- Body of a hand-operated four-jaw lathe chuck. It guides four jaws at 90 degrees and houses their screws. Depths count from the front face.
- Jaws: 17.96 mm wide. Side grooves from 3.98 to 12.52 deep leave a 9 mm web. Feet 20 deep.
- Screws: 18.92 mm diameter, 46 long, radial, axis 25.5 deep, outer end at 62 mm radius. They must not lift.
- Screw retainers: 21.98 mm diameter, parallel to the chuck axis at 36 mm radius, from 22 to 51.5 deep. An M6 × 10 flanged screw, head 13.6 mm, locks each from behind, 16.5 mm to its side.
- Back plate: 125 mm across, spigot 95 × 4 mm, seated 56 deep. Four M8 screws on a 108 mm circle reach 13 mm in.
- 26 mm bar passes through.
- Load: 8 kN outward per jaw, 18 mm in front of the face. 2,500 r/min.
- Learners place jaws by eye.
- Coolant and swarf. Low cost, 5,000 a year.

The outward load bends the floor behind the screws and prises at the jaw guides. Grey iron is too brittle for that and a steel body too dear, so I sand-cast ductile iron GJS-600, then machine and grind it.

Ribs 8.5 mm thick and 10 mm apart fill the jaws' grooves with 0.04 mm play. Their roots have 0.5 mm radii. Below them the slot widens to 18.5 mm and stops 20.5 deep. There the 19 mm screw bore is only 16.2 mm wide, so two ledges hold the screw down.

The floor is 16.5 mm thick between screw bore and recess. The retainer seats are 22 mm and blind, which sets the retainers' depth. Each locking screw's head sinks into a 3.5 mm pocket, clear of the spigot.

The M8 holes lie midway between the slots, threaded 21 mm deep, and do not break the face. The recess is 4.5 mm deep, so the plate seats on the rim. The bore is 30 mm. Three shallow rings in the face guide the eye.

The model, in build123d:

```python
"""Body."""

from math import radians, tan
from build123d import *

BODY_D, BODY_H, BORE_D, BODY_CHAMFER, BORE_CHAMFER = 124, 56, 30, 1, 1.5
RING_DS, RING_W, RING_DEPTH = (53.5, 77.5, 101.5), 2.5, 1
JAWS = 4
EDGE = 0.5  # broken edges
CORNER_R = 0.5  # at the ribs' roots
RECESS_D, RECESS_DEPTH = 95, 4.5  # plain chuck 125: H7 on the back plate's spigot
BOLT_CIRCLE, BOLT_ANGLE = 108, 45  # plain chuck 125, but four screws, midway between the slots
BOLT_D = 8
TAP_DEPTH, TAP_DRILL, TAP_DRILL_DEPTH, DRILL_POINT = 21, 6.8, 25, 140
SLOT_W, RIB_GAP, UNDERCUT_W = 18, 10, 18.5
RIB_TOP, RIB_BOTTOM, LEDGE = -4, -12.5, -20.5  # the ledges reach over the screw and hold it down
SCREW_Z, SCREW_BORE = -25.5, 19
NECK_AT = 36
FORK_HOLE = 22
FORK_TIP = 3.5  # from the screw's axis up to the seat's floor, where the retainer, a fork, stops
LOCK_D = 6
LOCK_AT, POCKET_D, POCKET_DEPTH = 16.5, 14, 3.5  # from the fork's axis, across the slot
LOCK_TAP_DEPTH, LOCK_DRILL, LOCK_DRILL_DEPTH = 13, 5, 16
UP = (Align.CENTER, Align.CENTER, Align.MIN)
DOWN = (Align.CENTER, Align.CENTER, Align.MAX)


def cone_h(d, angle=DRILL_POINT):
    return d / 2 / tan(radians(angle / 2))


def turned(profile):
    """A solid of revolution about z, from (radius, z) points."""
    with BuildPart() as part:
        with BuildSketch(Plane.XZ):
            Polygon(*profile, align=None)
        revolve(axis=Axis.Z)
    return part.part


def drilled(d, depth, mouth, angle):
    """A countersunk blind hole down from z = 0."""
    return turned([(0, 0), (0, -depth - cone_h(d)), (d / 2, -depth), (d / 2, -cone_h(mouth - d, angle)), (mouth / 2, 0)])


def tapped(d, depth, drill, drill_depth):
    """A blind thread down from z = 0."""
    with BuildPart() as hole:
        add(drilled(drill, drill_depth, d + 2 * EDGE, 90))
        Cylinder(d / 2, depth, align=DOWN)
    return hole.part


rim, bore, recess, c = BODY_D / 2, BORE_D / 2, RECESS_D / 2, BODY_CHAMFER
back, floor = -BODY_H, RECESS_DEPTH - BODY_H
blank = turned([(bore + BORE_CHAMFER, 0), (bore, -BORE_CHAMFER), (bore, floor + c), (bore + c, floor), (recess, floor),
                (recess, back + EDGE), (recess + EDGE, back), (rim - c, back), (rim, back + c), (rim, -c), (rim - c, 0)])
bolt_hole = tapped(BOLT_D, TAP_DEPTH, TAP_DRILL, TAP_DRILL_DEPTH)
lock_hole = tapped(LOCK_D, LOCK_TAP_DEPTH, LOCK_DRILL, LOCK_DRILL_DEPTH)
with BuildPart() as body:
    add(blank)
    with Locations((0, 0, RING_W / 2 - RING_DEPTH)):  # setting rings
        for d in RING_DS:
            Torus(d / 2, RING_W / 2, mode=Mode.SUBTRACT)
    for plane in (Plane.YZ, Plane.XZ):  # ribbed guideways over the screw bores
        with BuildSketch(plane) as slot:
            Polygon((0, 0), (0, LEDGE), (UNDERCUT_W / 2, LEDGE), (UNDERCUT_W / 2, RIB_BOTTOM), (RIB_GAP / 2, RIB_BOTTOM),
                    (RIB_GAP / 2, RIB_TOP), (SLOT_W / 2, RIB_TOP), (SLOT_W / 2, -EDGE), (SLOT_W / 2 + EDGE, 0), align=None)
            fillet([level.sort_by(Axis.X)[-1] for level in slot.vertices().group_by(Axis.Y)[1:3]], CORNER_R)
            mirror(about=Plane.YZ)
            with Locations((0, SCREW_Z)):
                Circle(SCREW_BORE / 2)
        extrude(amount=BODY_D, both=True, mode=Mode.SUBTRACT)
    with Locations((0, 0, SCREW_Z + FORK_TIP)), PolarLocations(NECK_AT, JAWS):  # fork seats
        Cylinder(FORK_HOLE / 2, BODY_H, align=DOWN, mode=Mode.SUBTRACT)
    with PolarLocations(NECK_AT, JAWS), Locations(Pos(0, LOCK_AT, floor + POCKET_DEPTH) * Rot(X=180)):  # for the locking screws
        Cylinder(POCKET_D / 2, POCKET_DEPTH, align=UP, mode=Mode.SUBTRACT)
        add(lock_hole, mode=Mode.SUBTRACT)
    with Locations(Plane((0, 0, back), (1, 0, 0), (0, 0, -1))), PolarLocations(BOLT_CIRCLE / 2, JAWS, BOLT_ANGLE):  # mounting holes
        add(bolt_hole, mode=Mode.SUBTRACT)

result = body.part
```
